Each end of a flask tray in a shaking water bath is closed by one of these plates. It anchors springs and rests the tray on its support. Datum: the middle of the bottom edge.

- It is welded to the ends of a U-shaped tray, 152 mm wide outside, 149 inside and 100 mm high.
- Sixteen springs hook into it, eight each at heights of 39.5 and 89.5 mm, 16 mm apart and centred. They pull up to 12 N each, square to the plate.
- The support is an upright wedge, 70 mm wide at the datum and 28 mm high above it, with flanks leaning in 15° from vertical. The tray must sit on the flanks without play and lift straight off.
- The tray carries 2.5 kg of flasks and is shaken at up to 200 strokes a minute.
- Hot water should pass through.
- Quantity: 2,000 a year.

Spring pull sets the thickness. Eight springs at 12 N bend the plate between the tray's walls with 48 x 74.5 - 12 x 128 = 2,040 N mm. The weakest band lies between support notch and window: 19 mm high, less a 2 mm hook hole. In 2 mm sheet that gives 2,040 / (17 x 2²/6) = 180 MPa, just under the yield of stainless 304. In 1.5 mm it would be 320 MPa and the plate would bow for good.

So it is a flat laser-cut blank of 2 mm stainless, which also welds to the tray and resists hot water.

The notch copies the wedge's flanks but is 31 mm high, 3 mm more than the support. The plate therefore bears on the flanks and never on the top, and its weight centres it. A 100 x 24 mm window between the spring rows lets water through.

CAD program (FreeCAD, mm):

```python
"""Rack end."""

import math

import FreeCAD as App
import Part
from FreeCAD import Vector

THICK = 2
RACK_W = 152
RACK_H = 100
SEAT_W = 70
SEAT_H = 28
SEAT_ANGLE = 15
SPRING_D = 5
SPRING_PITCH = 16
LATTICES = (95, 45)
LONG_SPRINGS = [(SPRING_PITCH * (k - 3.5), z - SPRING_D - 0.5) for z in LATTICES for k in range(8)]


def both(*half):
    """A symmetric line from its right half."""
    return [*half, *[(-u, v) for u, v in reversed(half)]]


def wedge(low, high):
    return both(*[(SEAT_W / 2 - z * math.tan(math.radians(SEAT_ANGLE)), z) for z in (low, high)])


def rounded_plate(width, height, radius, y):
    """A plate with rounded corners, centred on x, with its low side at y."""
    plate = Part.makeBox(width, height, THICK, Vector(-width / 2, y, 0))
    corners = [e for e in plate.Edges if e.BoundBox.ZLength > THICK / 2]
    return plate.makeFillet(radius, corners)


end = rounded_plate(RACK_W, RACK_H, 1, 0)

points = [Vector(u, v, 0) for u, v in wedge(0, SEAT_H + 3)]
seat = Part.Face(Part.makePolygon(points + points[:1])).extrude(Vector(0, 0, THICK))
holes = [Part.makeCylinder(1, THICK, Vector(x, y, 0)) for x, y in LONG_SPRINGS]
window = rounded_plate(100, 24, 8, 62 - 24 / 2)

result = end.cut([seat, window, *holes])
Part.show(result)
```
